A toy's gear train stands on a flat base, and this cover closes it and holds the upper ends of its shafts. Datum: the worm wheel's shaft; x forward, y left, heights above the base.

- 2 mm shafts at (0, 0), (0, −10.9) and (−10.5, −13.7), their ends near height 15.5. The gears on them are 8.9, 18.6 and 18.6 mm across and end at heights 13.9, 12.7 and 7.7.
- Crank journal, 7.4 mm across, at (−24, −17.3), heights 10.9 to 13.2; the screw head on it ends at height 15. The crank's gear is 24.6 mm across and ends at height 4.2.
- Motor: 20.1 mm across, 15.1 mm over its flats, 25 mm long; axis at y 6.5, height 7.6; front face at x −6.5 with a 6.15 mm boss. Its terminals are at the rear, on top.
- ST2.2 × 6.5 tapping screws from below at (9.3, 9.1) and (−35.7, −5.7).
- The toy's deck is screwed on from above, with one more of these screws, at (10.4, −4.7), height 16.9. Elsewhere it leaves 17.4 mm.
- Loads: 23 N at the crank's gear teeth; 50 N when a child leans on the deck.
- Greased; 100,000 a year.

The bearings must line up with each other, so one ABS moulding carries them all. It is a box 16.9 mm high with a 1.5 mm top and 1.4 mm walls, parted on its rim.

Each shaft gets a boss that hangs from the top. Two of these end just above their gears and limit their lift; a 3 mm post beside the third shaft does this for that shaft's gear. The bores are 2.15 mm, close because they set the gear mesh, and have lead-ins so that the cover finds these three shafts as it goes on. The crank's journal runs in a 7.6 mm bore in a 10 mm boss, which takes its share of the 23 N of tooth force. This bore has a lead-in too: the journal has only 0.1 mm of room a side, and the crank's own play could bring it onto a sharp edge. A 0.3 mm chamfer makes the room 0.4 mm a side at the mouth.

Half a cradle closes over the motor's front boss. The top is cut away over the terminals, so the leads come straight out.

Two full-height posts take the screws from below. The deck's screw enters a boss beside the front wall, so the force of a leaning child passes into the wall and does not bend the middle of the top.

The part in FreeCAD (millimetres):

```python
"""Gearbox cover, in the toy's coordinates: the worm wheel's shaft is at x 10.1, y 4.7, and the top of the base at z 32.1."""

import math
import FreeCAD as App
import Part
from FreeCAD import Vector

WALL = 1.5
DRAFT = 0.7  # degrees
PILOT_D = 1.8
BOSS_D = 4.8
LEAD_IN = 0.3  # chamfer of a bore's mouth
CLOSE_D = 2.15
SWIVEL_X = 27.5
HUMP_SCREW = (20.5, 0)
MODULE = 0.5
MESH_IN = 0.1  # the gears from the worm wheel to the crank stand this much closer, as their load opens the bores' play
PINION_Z = 8
WORM_WHEEL_Z = 16
STEP_Z = 36
CLUTCH_Z = 48
SPUR_Z = 32
MAIN_Z = 40
WORM_D = 5
GEAR_FACE = 2.5
PINION_FACE = 5
GEARBOX_Z, GEARBOX_TOP = 30.6, 49  # underside of its base, top of its cover
GEARBOX_PLAN = [(23, 17.4, 3), (7.5, 17.4), (6.5, 23.1, 1), (-29, 23.1, 2), (-29, -27.6, 10), (-7, -27.6, 8), (5, -19), (23, -17.8, 10)]
COVER_SCREWS = [(19.4, 13.8), (-25.6, -1)]
MOTOR_FLATS = 15.1
MOTOR_L = 25
MOTOR_X = 3.6
SPINDLE_TOP = 44
CAP_D = 7.4


def toward(at, length, angle):
    return at[0] + length * math.cos(math.radians(angle)), at[1] + length * math.sin(math.radians(angle))


BASE_Z = GEARBOX_Z + WALL
SWIVEL = (SWIVEL_X, 0)
WORM_WHEEL_AT = toward(SWIVEL, MODULE * (SPUR_Z + MAIN_Z) / 2, 165)
FIRST_GEAR_AT = toward(WORM_WHEEL_AT, MODULE * (STEP_Z + PINION_Z) / 2 - MESH_IN, 270)
SECOND_GEAR_AT = toward(FIRST_GEAR_AT, MODULE * (STEP_Z + PINION_Z) / 2 - MESH_IN, 195)
CRANK_AT = toward(SECOND_GEAR_AT, MODULE * (CLUTCH_Z + PINION_Z) / 2 - MESH_IN, 195)
MOTOR_Y, MOTOR_Z = WORM_WHEEL_AT[1] + (MODULE * WORM_WHEEL_Z + WORM_D) / 2, BASE_Z + MOTOR_FLATS / 2 + 0.05
GEAR_Z = BASE_Z + 0.2  # underside of the crank's gear and of the second gear


def rect(u0, u1, v0, v1):
    return [(u0, v0), (u1, v0), (u1, v1), (u0, v1)]


def outline(corners, z, inset=0, least=0.25):
    """The closed wire at height z through corners (x, y) or (x, y, radius), moved inward by inset."""
    points = [Vector(c[0], c[1], z) for c in corners]
    hand = math.copysign(1, sum(a.x * b.y - a.y * b.x for a, b in zip(points, points[1:] + points[:1])))
    bends = []
    for k, (corner, p) in enumerate(zip(corners, points)):
        a = (p - points[k - 1]).normalize()
        b = (points[(k + 1) % len(points)] - p).normalize()
        p = p + Vector(-a.y - b.y, a.x + b.x, 0) * (hand * inset / (1 + a.dot(b)))
        if len(corner) > 2:
            turn = math.atan2(a.cross(b).z, a.dot(b))
            r = max(corner[2] - inset * math.copysign(1, turn * hand), least)
            run = r * math.tan(abs(turn) / 2)
            middle = p + (b - a).normalize() * (r / math.cos(turn / 2) - r)
            bends.append([p - a * run, middle, p + b * run])
        else:
            bends.append([p])
    edges = []
    for bend, following in zip(bends, bends[1:] + bends[:1]):
        if len(bend) > 1:
            edges.append(Part.Arc(*bend).toShape())
        edges.append(Part.makeLine(bend[-1], following[0]))
    return Part.Wire(edges)


def slab(corners, h0, h1, inset=0, draft=DRAFT):
    """An outline extruded from h0 to h1; it narrows by its draft."""
    narrowing = abs(h1 - h0) * math.tan(math.radians(draft))
    start = outline(corners, h0, inset, 0.25 + narrowing)
    end = outline(corners, h1, inset + narrowing)
    return Part.makeLoft([start, end], True, True)


def rod(at, h0, h1, d, draft=DRAFT):
    """A round pin, d across at h0, that narrows toward h1."""
    base, way, length = Vector(at[0], at[1], h0), Vector(0, 0, h1 - h0), abs(h1 - h0)
    if not draft:
        return Part.makeCylinder(d / 2, length, base, way)
    tip = d / 2 - length * math.tan(math.radians(draft))
    return Part.makeCone(d / 2, tip, length, base, way)


def bosses(places, h0, h1, d=BOSS_D, draft=DRAFT):
    """Round posts from h0 to h1, d across at their tips."""
    return [rod(at, h0, h1, d + 2 * abs(h1 - h0) * math.tan(math.radians(draft)), draft) for at in places]


def bore(at, h0, h1, d):
    """The room for a shaft that goes in at h0, with its lead-in."""
    lead_in = rod(at, h0, h0 + math.copysign(LEAD_IN, h1 - h0), d + 2 * LEAD_IN, 45)
    return rod(at, h0, h1, d, 0).fuse(lead_in)


def pilots(places, h0, h1):
    """Holes in which tapping screws cut their own thread."""
    return [rod(at, h0, h1, PILOT_D, 0.6) for at in places]


ceiling, gear_top = GEARBOX_TOP - WALL, GEAR_Z + PINION_FACE + GEAR_FACE + 0.2

cover = slab(GEARBOX_PLAN, BASE_Z, GEARBOX_TOP, draft=0.5)
cover = cover.cut(slab(GEARBOX_PLAN, BASE_Z, ceiling, inset=1.4, draft=0.5))

motor_cradle = slab(rect(MOTOR_X + 0.1, MOTOR_X + 1.6, MOTOR_Y - 4.6, MOTOR_Y + 4.6), ceiling, MOTOR_Z + 0.05)
motor_seat = Part.makeCylinder(6.25 / 2, 2, Vector(MOTOR_X, MOTOR_Y, MOTOR_Z), Vector(1, 0, 0))
cover = cover.fuse(motor_cradle).removeSplitter().cut(motor_seat)
cover = cover.cut(slab(rect(-30, MOTOR_X - MOTOR_L + 5.5, MOTOR_Y - 7.4, MOTOR_Y + 7.4), GEARBOX_TOP, MOTOR_Z + 7, draft=0))  # the motor's terminals

posts = bosses(COVER_SCREWS, ceiling, BASE_Z, BOSS_D)
posts += bosses([HUMP_SCREW], ceiling, GEARBOX_TOP - 7, 4.4)
posts += bosses([CRANK_AT], ceiling, SPINDLE_TOP - 0.6, 10)
posts += bosses([WORM_WHEEL_AT, SECOND_GEAR_AT], ceiling, 46.2, 4.6)
posts += bosses([FIRST_GEAR_AT], ceiling, gear_top + PINION_FACE, 4.6)
posts += bosses([toward(SECOND_GEAR_AT, 4.5, 120)], ceiling, gear_top, 3)
for post in posts:
    cover = cover.fuse(post).removeSplitter()

holes = [rod(CRANK_AT, SPINDLE_TOP - 0.6, ceiling, CAP_D + 0.2, draft=0.5)]
holes.append(rod(CRANK_AT, SPINDLE_TOP - 0.6, SPINDLE_TOP, CAP_D + 0.2 + 2 * LEAD_IN, draft=45))  # its lead-in; the cone's tip ends inside the bore
holes += [bore(at, 46.2, ceiling + 0.5, CLOSE_D) for at in (WORM_WHEEL_AT, SECOND_GEAR_AT)]
holes.append(bore(FIRST_GEAR_AT, gear_top + PINION_FACE, ceiling + 0.5, CLOSE_D))
holes += pilots(COVER_SCREWS, BASE_Z, BASE_Z + 10)
holes += pilots([HUMP_SCREW], GEARBOX_TOP, GEARBOX_TOP - 6)
for hole in holes:
    cover = cover.cut(hole)

result = cover.removeSplitter()
Part.show(result)
```
